A pipette's volume dial must click every 0.1 µl and hold its setting. A sprung pin does this by dropping into grooves in the top of a counter ring. Heights count from the ring's top face.

- Grooves: ten, 36° apart, 2 mm wide, with flanks at 40° to the face. The pin works 7.7 mm from the ring's axis.
- Pocket for pin and spring: from 0.3 to 16.0 mm, 2.8 mm wide at the mouth, narrowing 0.6° a side.
- Spring above the pin: 2.4 mm outside, 12.2 mm free length, 0.70 N/mm.
- Turning the dial may take at most 40 N·mm in all, thread friction included.
- Assembly is upside down: the pin must stand in its pocket on the slack spring until the ring is fitted.
- It is autoclaved at 121 °C.
- The run is 10,000 a year.

The pin slides over ten grooves in every turn, so it needs a hard, smooth nose. It is made from stainless wire: one heading blow rounds the end and tumbling polishes it.

The diameter is 2.5 mm. That covers the whole end of the 2.4 mm spring and leaves 0.3 mm of play at the pocket's mouth.

The nose is a half ball of 1.25 mm radius. On 40° flanks it touches 1.25 × sin 40° = 0.8 mm from the groove's middle, inside the 1 mm half width. It therefore rests on both flanks and centres the ring, clear of the edges.

At 7.5 mm long, the pin leaves the spring 8.96 mm, so it presses with 0.70 × 3.24 = 2.3 N. Climbing out takes 2.3 × tan 40° × 7.7 = 15 N·mm before friction, which leaves room under 40 N·mm. On the slack spring, 3.5 mm of the pin still stands in the pocket, so it does not fall over during assembly.

CAD program (CadQuery, mm):

```python
"""Detent pin. Its origin lies at the round nose. It is long enough to stand in its pocket on the slack spring."""

import cadquery as cq

DETENT_D = 2.5
DETENT_L = 7.5

result = (
    cq.Workplane("XZ")
    .moveTo(0, 0)
    .radiusArc((DETENT_D / 2, DETENT_D / 2), -DETENT_D / 2)
    .lineTo(DETENT_D / 2, DETENT_L)
    .lineTo(0, DETENT_L)
    .close()
    .revolve(360, (0, 0, 0), (0, 1, 0))
)
```
